A cabinet's bottom panel is a 0.6 mm steel tray, 374 mm wide and 322 mm deep, held along its sides and back. It needs something across the middle of its underside to stop it from drumming and bowing when a fitter presses it home by hand, with about 100 N. Measured from the middle of that underside, the supports at either side begin 178 mm out, and the space below is free for more than 60 mm. The room is dry, and we need 20,000 a year.

Depth gives stiffness far more cheaply than thickness here, so this is a hat section in the same 0.6 mm steel as the tray. It is 37 mm wide and 12.6 mm deep, with a 12 mm foot on each side that leaves room for spot-weld electrodes.

The section has a second moment of area of about 1,400 mm4, where a flat strip as wide as the hat and its feet has about 1. With 100 N in the middle of a 350 mm span, it bends 100 x 350³ / (48 x 210,000 x 1,400) = 0.3 mm. A length of 350 mm stops 3 mm short of the support at each end. It is stamped from strip, feet first and then the hat, and welded to the tray before both are powder coated.

The part in CadQuery (millimetres):

```python
"""Stiffener. Origin: middle of the face that is welded."""

import cadquery as cq

T = 0.6
HAT_W, HAT_H, HAT_FOOT, HAT_L = 36, 12, 12, 350          # width and depth inside the hat, width of a foot, length

height = HAT_H
length = HAT_L

foot_end = HAT_W / 2 + HAT_FOOT
hat = (
    cq.Workplane("YZ")
    .polyline([
        (foot_end, 0),
        (HAT_W / 2, 0),
        (HAT_W / 2, -height),
        (-HAT_W / 2, -height),
        (-HAT_W / 2, 0),
        (-foot_end, 0),
        (-foot_end, -T),
        (-HAT_W / 2 - T, -T),
        (-HAT_W / 2 - T, -height - T),
        (HAT_W / 2 + T, -height - T),
        (HAT_W / 2 + T, -T),
        (foot_end, -T),
    ])
    .close()
    .extrude(length / 2, both=True)
)

# inside of the bends
hat = (
    hat.edges("|X")
    .filter(lambda e: abs(e.Center().y) < foot_end - T and -height - T / 2 < e.Center().z < -T / 2)
    .fillet(T)
)

# outside of the bends
hat = (
    hat.edges("|X")
    .filter(lambda e: abs(e.Center().y) < foot_end - T and not -height - T / 2 < e.Center().z < -T / 2)
    .fillet(2 * T)
)

result = hat
```
